- Closes the bevel gear room in a robot's wrist and keeps its grease in.
- Datum: the wrist's bend axis, square to a flat face on a round head 70 mm across.
- In this face are a 34 mm bore on the axis and five screw pockets, 8 mm across, on a 48 mm circle.
- Two M3 threads, 7 mm deep, lie 28 mm from the axis on opposite sides.
- A 4 mm gauge-pin hole, centred 36.8 mm from the axis, must stay open.
- A welding cable in a soft leather sleeve, 58 mm across, runs past. Its centre line is 28 mm from the face, so the sleeve already brushes it.
- The joint is sealed with liquid gasket. There is no pressure.
- Yearly need: 1,200.

There is really no room above this face: the sleeve's radius is 29 mm and its centre line is only 28 mm away. Every millimetre of lid presses into the leather, so I make the lid a plain disc just 1 mm thick, held by two low button-head screws.

The disc is 68 mm across. The screw pockets end 28 mm from the axis, which leaves a 6 mm band outside them for the gasket. The edge, at 34 mm, stops 0.8 mm short of the gauge-pin hole, so the wrist can be pinned with the lid on.

Such a thin sheet would bow under pressure, but here it only holds grease. Aluminium 5052-H32 doesn't rust under the sleeve. The two holes are 3.4 mm, and an M3 x 6 screw reaches 5 mm into its thread.

The disc is laser-cut, tumbled so that its rim can't cut the leather, and painted.

The model, in build123d:

```python
"""Wrist lid."""

import math
from collections import namedtuple
from build123d import *

Metric = namedtuple("Metric", "pitch clear head key sink")
METRIC = {3: Metric(0.5, 3.4, 5.5, 2.5, 6.5), 4: Metric(0.7, 4.5, 7, 3, 8), 5: Metric(0.8, 5.5, 8.5, 4, 10), 6: Metric(1, 6.6, 10, 5, 11),
          8: Metric(1.25, 9, 13, 6, 15), 10: Metric(1.5, 11, 16, 8, 18), 12: Metric(1.75, 13.5, 18, 10, 20), 16: Metric(2, 18, 24, 14, 34),
          20: Metric(1.5, 22, 30, 17, 33), 25: Metric(1.5, 25.5, 32, 30, 38), 30: Metric(1.5, 33, 45, 22, 48)}
WRIST_LID_SCREWS = [(0, -28), (0, 28)]
WRIST_HEAD_D = 70
WRIST_LID_T = 1
CUT = Mode.SUBTRACT


def plane_at(side, level=0):
    """Sketch plane across an axis: (y, z) across X, (x, z) across Y and (x, y) across Z."""
    if isinstance(side, Plane):
        return side.offset(level)
    return {"X": Plane.YZ.offset(level), "Y": Plane.XZ.offset(-level), "Z": Plane.XY.offset(level)}[side[-1]]


def spot(side, level, at=(0, 0)):
    return plane_at(side, level).from_local_coords(tuple(at[:2]))


def arc_at(before, corner, after):
    """Start, middle and end of the arc that rounds a corner (u, v, radius)."""
    p = Vector(corner[:2])
    a, b = (Vector(before[:2]) - p).normalized(), (Vector(after[:2]) - p).normalized()
    half = math.acos(a.dot(b)) / 2
    leg = corner[2] / math.tan(half)
    return p + a * leg, p + (a + b).normalized() * corner[2] * (1 / math.sin(half) - 1), p + b * leg


def path(corners, closed=False):
    arcs = [arc_at(corners[k - 1], c, corners[(k + 1) % len(corners)]) if c[2] else (Vector(c[:2]),) * 3 for k, c in enumerate(corners)]
    edges = []
    for k, arc in enumerate(arcs):
        if (k or closed) and (arcs[k - 1][2] - arc[0]).length > 1e-6:
            edges.append(Edge.make_line(arcs[k - 1][2], arc[0]))
        if corners[k][2]:
            edges.append(Edge.make_three_point_arc(*arc))
    return Wire(edges)


def outline(corners):
    return Face(path([(*c, 0)[:3] for c in corners], closed=True))


def circle(d, at=(0, 0)):
    return Face(Wire.make_circle(d / 2, Plane(origin=(*at, 0))))


def face_of(shape):
    return shape if isinstance(shape, Face) else outline(shape)


def pad(axis, low, high, shape, mode=Mode.ADD):
    run = spot(axis, high) - spot(axis, low)
    extrude(plane_at(axis, low) * face_of(shape), run.length, dir=run.normalized(), mode=mode)


def discs(axis, low, high, d, points=((0, 0),), mode=Mode.ADD):
    run = spot(axis, high) - spot(axis, low)
    extrude([plane_at(axis, low) * circle(d, p) for p in points], run.length, dir=run.normalized(), mode=mode)


def plate(shape, thickness, *holes):
    """A flat blank with groups of holes (diameter, points)."""
    pad("Z", 0, thickness, shape)
    for d, points in holes:
        discs("Z", 0, thickness, d, points, CUT)


with BuildPart() as cover:
    plate(circle(WRIST_HEAD_D - 2), WRIST_LID_T, (METRIC[3].clear, WRIST_LID_SCREWS))

result = cover.part
```
